- Front of a small switch panel between the posts of a push handle; it faces the operator.
- Datum: the panel's centre. The posts leave 134 between them, and the folded frame behind is 135 high and 40 deep.
- The frame has M4 nuts at (±50, ±56.5).
- It carries a battery isolator, a charge gauge and a charging socket, all for M22 threads. Their heads are 34, 30 and 30 across, their bodies 32, 24 and 24 deep, and their nuts 26 across flats.
- Cables come in from one post, 42 below the centre.
- The isolator is turned by hand, and the charger is plugged in daily.
- The fitter must reach the wiring from the front.
- Indoors. 150 a year.

All three devices should come out with their wiring, so they sit on a flat plate held by four M4 screws. It is 1.5 mm DC01, laser-cut and powder-coated.

The plate is 128 × 135 mm. That covers the frame's full height and leaves 3 mm to each post, so it lifts off without scraping the paint.

The devices stand in one row, 42 mm apart, in 22.5 mm holes. Between the isolator's 34 mm head and its neighbours' 30 mm heads, 10 mm stay free, and the isolator in the middle is easy to grip.

The row lies 7.5 mm above the centre. Cables arrive 42 mm below the centre, so they get about 50 mm to turn upward to the terminals. The screws sit near the corners, clear of heads and nuts.

The part in CadQuery (millimetres):

```python
"""Panel cover. Carries the charging socket, the isolator and the charge gauge.

Drawn from behind, with y up and the front face on z = 0; the panel's centre lies at (0, 347.5).
"""

import cadquery as cq

CLEAR = {3: 3.4, 4: 4.5, 5: 5.5, 6: 6.6, 8: 9, 10: 11}  # clearance holes, ISO 273
POST = 50
POST_Y = 92
POST_GAP = 2 * POST_Y - POST
LARGE_BUTTON = 22
PANEL_T = 1.5
PANEL_Z = (280, 415)
PANEL_SCREWS = [(y, z) for y in (-50, 50) for z in (PANEL_Z[0] + 11, PANEL_Z[1] - 11)]
CHARGE_SOCKET, ISOLATOR, GAUGE = ((y, 355) for y in (-42, 0, 42))


def holes(points, d, depth, z=0):
    return cq.Workplane("XY", origin=(0, 0, z)).pushPoints(points).circle(d / 2).extrude(depth)


result = (
    cq.Workplane("XY")
    .center(0, sum(PANEL_Z) / 2)
    .rect(POST_GAP - 6, PANEL_Z[1] - PANEL_Z[0])
    .extrude(PANEL_T)
    .edges("|Z")
    .fillet(3)
    .cut(holes(PANEL_SCREWS, CLEAR[4], PANEL_T))
    .cut(holes([CHARGE_SOCKET, ISOLATOR, GAUGE], LARGE_BUTTON + 0.5, PANEL_T))
)
```
